The thumb of a prosthetic hand swings 72° on a hardened steel shaft, 3.97 mm in diameter. The shaft needs a bearing at each end, and one design must serve both. The lower seat is a 6.00 mm hole in an aluminium plate; the upper is a 5.97 mm reamed hole, 5 mm deep, in a nylon frame. Measured from each seat's face, the end of the thumb's arm stands 1.1 mm away and must not rub on the plate or the nylon. A recess 8.4 mm wide surrounds the upper seat. The shaft keeps its full diameter up to 2.4 mm above that seat's face, where its end chamfer begins.

The thumb's crank sits near the upper bearing, which sees up to 160 N when the thumb is knocked. Greased once, run dry afterwards; 100 a year.

One flanged bush does both jobs: the bore carries the shaft, and the flange carries the arm's end.

The flange is 8 mm wide, so it fits the 8.4 mm recess. At 1 mm thick it leaves 0.1 mm to the arm at each end. The body is 3 mm long and 6.03 mm in diameter. That gives 0.03 mm of press in aluminium and 0.06 mm in nylon, which yields more and needs the tighter fit. A tapered nose starts it straight.

Phosphor bronze runs well against hardened steel with little grease. The 4.0 mm bore is 3.4 mm long between its chamfers, but in the upper seat the shaft's full diameter ends 0.3 mm short of that, so it bears over 3.1 mm: 160 / (4 × 3.1) = 13 MPa, which is low for slow swings.

It is turned from bar. Seat and bore are cut in one chucking so that they share an axis, and the flange is faced in a second.

The part in build123d (millimetres):

```python
"""Thumb bush."""

from build123d import *

LEAD_IN = 0.3
BUSH_D, BUSH_L, BUSH_FLANGE_D, BUSH_FLANGE_T = 6, 3, 8, 1
THUMB_SHAFT_D = 4


def outline(*corners):
    """A face through corners (u, v) or (u, v, radius)."""
    with BuildSketch() as sketch:
        with BuildLine():
            Polyline(*[c[:2] for c in corners], close=True)
        make_face()
        for c in corners:
            if len(c) == 3:
                fillet(sketch.vertices().sort_by_distance((c[0], c[1], 0))[0], c[2])
    return sketch.face()


def turned(*corners):
    """Revolves a profile of (diameter, z) about Z."""
    revolve(Plane.XZ * outline(*[(d / 2, z) for d, z in corners]), Axis.Z)


BUSH_PROFILE = [(BUSH_D - 0.4, BUSH_L), (BUSH_D + 0.03, BUSH_L - 0.4), (BUSH_D + 0.03, 0), (BUSH_FLANGE_D, 0), (BUSH_FLANGE_D, -BUSH_FLANGE_T)]

with BuildPart() as bush:
    turned((THUMB_SHAFT_D, BUSH_L - LEAD_IN), (THUMB_SHAFT_D + 2 * LEAD_IN, BUSH_L), *BUSH_PROFILE,
           (THUMB_SHAFT_D + 2 * LEAD_IN, -BUSH_FLANGE_T), (THUMB_SHAFT_D, LEAD_IN - BUSH_FLANGE_T))

result = bush.part
```
